When the tug leaves a loaded trailer, the front stands on two legs of hollow section. Their open ends would bite into the concrete. Design the piece that closes and supports each end.

The leg is 100 x 200 mm outside with 10 mm walls and corners rounded to 20 mm. It stands upright, its 200 mm side along the trailer, with its end 40 mm above the ground while the trailer is level. Its rear wall has a 6 mm vent for welding, 100 mm above that end. Parked, the trailer leans forward by 0.7 degrees. At least 20 mm must stay free there for driving.

A leg bears up to 125 kN with a 40 t tool set down off centre. The floor is ordinary hall concrete, sometimes wet from cleaning. Ten pieces a year.

Left open, the leg would stand on its walls alone, some 5,300 mm², at 23 MPa. A plate over the whole outline spreads 125 kN over 19,700 mm², a mean of 6.4 MPa. That holds only where the sole lies flat, and welded square to the leg it wouldn't: over 200 mm the lean would keep its rear edge 2.4 mm off the floor, and the front edge would bite into the concrete. So the leg's designer is asked to have the leg's lower end sawn to the lean, 2.4 mm longer at the rear and unchanged in front. The sole stays a flat plate and is welded on against that cut. Load and tyres still change the lean a little and put more on one edge, so the first loaded parking has to show what the concrete takes.

Its thickness follows from the hollow it spans, 80 mm between the walls. Taken as a simply supported strip under that mean pressure, 10 mm of S355 bends at 307 MPa, under the yield of 355. At 8 mm it would be 480. With 10 mm the leg still clears the ground by 30 mm in front, and by 27.6 mm at the rear once its end is sawn to the lean.

The plate has the leg's own outline, 100 x 200 mm with 20 mm corners, so nothing sticks out to catch a foot, and the seam around it closes the leg's end against water. The vent above it would still let cleaning water in, so it must be plugged after painting. It is laser-cut. Only the lower edge is broken, by 0.5 mm; the upper one lies in the weld.

The model, in FreeCAD, holds only the sole; the sawn end and the vent's plug belong to the leg:

```python
"""Leg sole."""

import FreeCAD as App
import Part
from FreeCAD import Vector

EDGE_BREAK = 0.5  # ground off the cut edges that a hand meets
TUBE_W = 100
TUBE_H = 200
TUBE_R = 20
SOLE_T = 10


def underside_of(part):
    return min(part.Faces, key=lambda face: face.CenterOfMass.z)


t = SOLE_T

lid = Part.makeBox(TUBE_W, TUBE_H, t, Vector(-TUBE_W / 2, -TUBE_H / 2, 0))
corners = [e for e in lid.Edges if abs(e.CenterOfMass.z - t / 2) < 1e-6]
lid = lid.makeFillet(TUBE_R, corners)
lid = lid.makeChamfer(EDGE_BREAK, underside_of(lid).Edges)

result = lid
Part.show(result)
```
